Round the head of a serving robot runs a lit text band. This part carries the band's light matrix and the foot of its window. Heights from the floor; x forward, y left from the middle, in mm.
- Head outline: 558 × 535, from x = −275 to 283, bowed, with 200 corner radii.
- Below: rails and pillar covers end at 1,042; the rails' screw feet have their upper face at 1,043. The front cover's moulding gate leaves a stub on its upper edge, at y = 0.
- Above: a metal frame, underside at 1,059, with M4 threads at (±140, ±214) and (0, ±232). The screws come up through the rails' feet.
- Window: 2.5 thick, its foot on the outline at 1,049, leaning in 7 by 1,090.
- Matrix: flexible, self-adhesive, 2 thick and 37 high, round front and sides; its lead leaves inward at x = −135 on the left.
- A screen's neck, 247 wide, interrupts the back.
- Wiped daily. 2,000 a year.

The part is a curved shelf with an upright wall behind it, moulded in one piece of white PC-ABS, which stays tough at thin sections.

The ledge supports the window at 1,049 mm, and a 2 mm lip behind the window's foot stops it from being pushed in. The wall stands 14 mm inside the outline. The matrix on it keeps clear of the window even at the top, where the window has leaned in most.

Six bosses fill the 16 mm between the rails' feet and the frame, so one row of screws clamps rails, carrier and frame together. Their 5.6 × 4.5 mm slots point at the robot's middle. The moulding may then shrink 0.3% more or less than planned, 0.77 mm at the furthest screw, and still fit.

A notch in the wall's upper edge lets the matrix's lead through. At the back the ring is left open for the screen's neck.

The part in CadQuery (millimetres):

```python
"""Band carrier. The white ledge under the text band, and the wall that carries the LED matrix."""

import math
import cadquery as cq

CLEAR = {3: 3.4, 4: 4.5, 5: 5.5, 6: 6.6, 8: 9}  # ISO 273 clearance holes
HALF_LENGTH, HALF_WIDTH = 275, 267.5
END_R, SIDE_R, CORNER_R = 700, 900, 200
HEAD_NOSE = 8  # the head stands this much further forward
WALL, THIN, SEAM = 3, 2.5, 0.3
THIN_R = THIN / 2
ROOT_R = 0.6
LINTEL = 1027
RAIL_H, FOOT_H = 15, 16
FRAME_Z = 1059
BAND_Z = 1049
BAND_TOP = 1090
BODY_IN = 5
FEET_X, FOOT_W, FOOT_IN = (-140, 0, 140), 26, 35
CARRIER_IN, MATRIX_LEAD_X = 14, -135
SHRINK_SLOT = (5.6, CLEAR[4])  # lets a large moulding shrink 0.3% more or less between its screws
GATE_POCKET = (8, 12, 0.7)  # room for the gate stub on the front pillar cover
NECK_HALF = 123.6
PEDESTAL_D = 9.5
SIDES = (-1, 1)  # right, left


def sin(degrees):
    return math.sin(math.radians(degrees))


def cos(degrees):
    return math.cos(math.radians(degrees))


def tan(degrees):
    return math.tan(math.radians(degrees))


def corner_centre(half_length):
    end, side = cq.Vector(half_length - END_R, 0), cq.Vector(0, HALF_WIDTH - SIDE_R)
    span, way = (side - end).Length, (side - end).normalized()
    along = ((END_R - CORNER_R) ** 2 - (SIDE_R - CORNER_R) ** 2 + span**2) / (2 * span)
    return end + way * along + cq.Vector(-way.y, way.x) * math.sqrt((END_R - CORNER_R) ** 2 - along**2)


def plan(nose=0):
    """The robot's outline from above: eight tangent arcs (x, y, radius, start angle, end angle)."""
    half = HALF_LENGTH + nose / 2
    c = corner_centre(half)
    a, b = math.degrees(math.asin(c.y / (END_R - CORNER_R))), math.degrees(math.acos(c.x / (SIDE_R - CORNER_R)))
    arcs = [
        (half - END_R, 0, END_R, -a, a),
        (c.x, c.y, CORNER_R, a, b),
        (0, HALF_WIDTH - SIDE_R, SIDE_R, b, 180 - b),
        (-c.x, c.y, CORNER_R, 180 - b, 180 - a),
    ]
    return [(nose / 2 + s * x, s * y, r, t0 + turn, t1 + turn)
            for s, turn in ((1, 0), (-1, 180)) for x, y, r, t0, t1 in arcs]


def plan_y(x, offset):
    """How far the plan's side lies out at x."""
    c = corner_centre(HALF_LENGTH)
    if abs(x) < c.x * (SIDE_R + offset) / (SIDE_R - CORNER_R):
        return HALF_WIDTH - SIDE_R + math.sqrt((SIDE_R + offset) ** 2 - x**2)
    return c.y + math.sqrt((CORNER_R + offset) ** 2 - (abs(x) - c.x) ** 2)


BODY, HEAD = plan(), plan(nose=HEAD_NOSE)
FEET = [(x, s * round(plan_y(x, -FOOT_IN))) for s in SIDES for x in FEET_X]


def ring(outline, profile):
    """A profile of (offset, z) swept round an outline."""
    body = cq.Workplane()
    for x, y, r, t0, t1 in outline:
        sector = (
            cq.Workplane("XZ", origin=(r, 0, 0))
            .placeSketch(profile)
            .revolve(t1 - t0, (-r, 0, 0), (-r, 1, 0))
            .rotate((0, 0, 0), (0, 0, 1), t0)
            .translate((x, y, 0))
        )
        body = body.union(sector)
    return body


def drum(outline, offset, z, height):
    """The upright solid inside an outline."""
    def point(x, y, r, t):
        return x + (r + offset) * cos(t), y + (r + offset) * sin(t)

    wire = cq.Workplane(origin=(0, 0, z)).moveTo(*point(*outline[0][:4]))
    for x, y, r, t0, t1 in outline:
        wire = wire.threePointArc(point(x, y, r, (t0 + t1) / 2), point(x, y, r, t1))
    return wire.close().extrude(height)


def lugs(outline, outer, z):
    """Six tabs that the side rails' screws clamp."""
    zones = cq.Workplane(origin=(0, 0, z - 1)).pushPoints(FEET).rect(FOOT_W, 90).extrude(THIN + 2)
    return drum(outline, outer, z, THIN).cut(drum(BODY, -FOOT_IN - 7, z - 1, 6)).intersect(zones)


def lug_edges(body, near, far):
    """The lugs' edges whose middles lie between near and far outward of the feet."""
    edges = []
    for x, y in FEET:
        s = math.copysign(1, y)
        zone = cq.selectors.BoxSelector(
            (x - 5, y + s * near, FRAME_Z - THIN - 0.1), (x + 5, y + s * far, FRAME_Z + 0.1)
        )
        edges += body.edges(zone).vals()
    return body.newObject(edges)


def corner(x, z):
    return cq.selectors.NearestToPointSelector((x, z, 0))


low, wall = LINTEL + RAIL_H + SEAM, -CARRIER_IN
rows = [(wall - 2.6, low), (-5, low), (0, BAND_Z - 2.5), (-0.1, BAND_Z), (-3, BAND_Z), (-3.3, BAND_Z + 2), (-4.6, BAND_Z + 2), (-5, low + WALL),
        (wall, low + WALL), (wall - 0.5, BAND_TOP), (wall - 2.5, BAND_TOP), (wall - 3, FRAME_Z - 1)]
profile = (
    cq.Sketch()
    .polygon([*rows, rows[0]])
    .vertices(corner(-3, BAND_Z))
    .fillet(ROOT_R)
    .reset()
    .vertices(corner(-5, low + WALL))
    .fillet(1)
    .reset()
    .vertices(corner(wall, low + WALL))
    .fillet(1)
    .reset()
)

carrier = ring(HEAD, profile).union(lugs(HEAD, wall - 1.5, FRAME_Z - THIN))
carrier = lug_edges(carrier, 15, 30).fillet(THIN_R)

# bosses down to the rails' feet
foot_z = LINTEL + FOOT_H
boss_h = FRAME_Z - 1 - foot_z
boss = cq.Solid.makeCone(PEDESTAL_D / 2 - boss_h * tan(1), PEDESTAL_D / 2, boss_h)
for x, y in FEET:
    carrier = carrier.union(cq.Workplane(obj=boss.moved(cq.Location((x, y, foot_z)))))
carrier = lug_edges(carrier, -1, 1).fillet(THIN_R)

# screw slots that point at the robot's middle
wider = 2 * boss_h * tan(0.6)
boss_slot = (
    cq.Workplane(origin=(0, 0, foot_z))
    .slot2D(SHRINK_SLOT[0] + wider, SHRINK_SLOT[1] + wider)
    .workplane(offset=boss_h)
    .slot2D(*SHRINK_SLOT)
    .loft(ruled=True)
)
lug_slot = cq.Workplane(origin=(0, 0, FRAME_Z - 1)).slot2D(*SHRINK_SLOT).extrude(THIN)
for x, y in FEET:
    for slot in (boss_slot, lug_slot):
        carrier = carrier.cut(slot.rotate((0, 0, 0), (0, 0, 1), math.degrees(math.atan2(y, x))).translate((x, y, 0)))

width, height, depth = GATE_POCKET
less = depth * tan(10)
gate_pocket = (
    cq.Workplane(origin=(HALF_LENGTH - BODY_IN - width / 2, 0, low))
    .placeSketch(
        cq.Sketch().rect(width, height).vertices().fillet(1),
        cq.Sketch().rect(width - 2 * less, height - 2 * less).vertices().fillet(1 - less).moved(cq.Location((0, 0, depth))),
    )
    .loft(ruled=True)
)
carrier = carrier.cut(gate_pocket)

# way for the matrix's lead
lead_way = (
    cq.Workplane("XZ", origin=(MATRIX_LEAD_X, 0, BAND_TOP))
    .polyline([(6, -16), (7, 1), (-7, 1), (-6, -16)])
    .close()
    .extrude(-300)
    .edges("|Y")
    .edges("<Z")
    .fillet(2)
)
carrier = carrier.cut(lead_way)

neck_notch = cq.Workplane().box(400, 2 * NECK_HALF, 200, centered=(False, True, True)).translate((-400, 0, BAND_Z))
carrier = carrier.cut(neck_notch)

result = carrier
```
